In an air bearing that turns at 200 rpm under 264 N, a hollow shaft joins the table above to a thrust disk below, and its length and diameter set all the air films. It runs in an aluminium ring with a 62 mm bore, 17 mm long; afloat at 5 bar with no load, the films must be 6.5 µm in the bore, 5.5 µm below the ring and 8.5 µm above it. Table and disk have 43 mm pilot bores, 3.3 and 6.5 mm deep, of which the magnet yoke's spigot fills the disk's lowest 3.2 mm, and are drawn against the shaft by eight M3 screws on a 55 mm circle from 22.5° with 9.6 kN in all, which swells the shaft by 1 µm on diameter, while the air stretches it by 1 µm. A 40 mm beam passage must stay clear, the air is clean and dry, and 150 shafts are made a year.

Since the films are a few micrometres thick, the shaft is lapped to its own ring rather than made to a drawing size. It is 6061 like the ring: a steel shaft would open the bore film by 3.4 µm for 10 K of warming. It is turned from tube, drilled, ground, hard anodised, ground again and lapped.

Running, it must be 17 + 0.014 mm long between the shoulders. The screws load its section of about 1,690 mm² with 5.7 MPa, which shortens 17 mm by 5.7 / 69,000 x 17 = 0.0014 mm. With 2 µm allowed for that and the give of the shoulders, and 1 µm taken off for the air's stretch, the free length is 17.015 mm. The program draws this free length, since a shaft lapped to the clamped 17.014 mm would be 1 µm short; the lapping goes by the measured height of its own ring plus 15 µm, which is 17.015 mm for a ring of just 17 mm. The diameter is 62 less two films and 1 µm of swelling: 61.986 mm.

A 42.97 mm spigot at each end, 3 mm long, centres the neighbours and ends 0.3 mm short of the table's floor and of the yoke's spigot. Eight 3.4 mm holes pass the screws and leave 1.8 mm of wall outside them.

CAD program (CadQuery, mm):

```python
"""Shaft. Its length between the shoulders sets both thrust films."""

import cadquery as cq

M3_CLEAR = 3.4
EDGE = 0.3  # broken edges and lead-ins
LEAD_IN = 0.5  # on spigots
JOURNAL_FILM, UPPER_FILM, LOWER_FILM = 0.0065, 0.0085, 0.0055  # afloat at 5 bar with no load; a wider journal film would hammer
JOURNAL_D, RING_H = 62, 17
APERTURE_D = 40
PILOT_D, PILOT_PLAY, PILOT_L = 43, 0.03, 3
SPIGOT_D = PILOT_D - PILOT_PLAY
SHAFT_L = RING_H + UPPER_FILM + LOWER_FILM  # as clamped and afloat
ROTOR_SCREWS = 8
ROTOR_SCREW_R = 27.5
ROTOR_SCREW_ANGLE = 22.5
CLAMP_SET, AIR_SPREAD = 0.002, 0.001  # the screws close the thrust gap by the first, and the air opens it by the second
CLAMP_SWELL = 0.001  # and the screws swell the journal by this
SHAFT_D = JOURNAL_D - 2 * JOURNAL_FILM - CLAMP_SWELL
SHAFT_FREE_L = SHAFT_L + CLAMP_SET - AIR_SPREAD  # as lapped, for a ring of just RING_H

bore, spigot, journal = APERTURE_D / 2, SPIGOT_D / 2, SHAFT_D / 2
lower = [(bore, -PILOT_L), (spigot - LEAD_IN, -PILOT_L), (spigot, LEAD_IN - PILOT_L), (spigot, 0), (journal - EDGE, 0), (journal, EDGE)]
shaft = (
    cq.Workplane("XZ")
    .polyline(lower + [(r, SHAFT_FREE_L - z) for r, z in reversed(lower)])
    .close()
    .revolve(360, (0, 0, 0), (0, 1, 0))
    .copyWorkplane(cq.Workplane("XY", origin=(0, 0, SHAFT_FREE_L)))
    .polarArray(ROTOR_SCREW_R, ROTOR_SCREW_ANGLE, 360, ROTOR_SCREWS)
    .hole(M3_CLEAR)
)

result = shaft
```
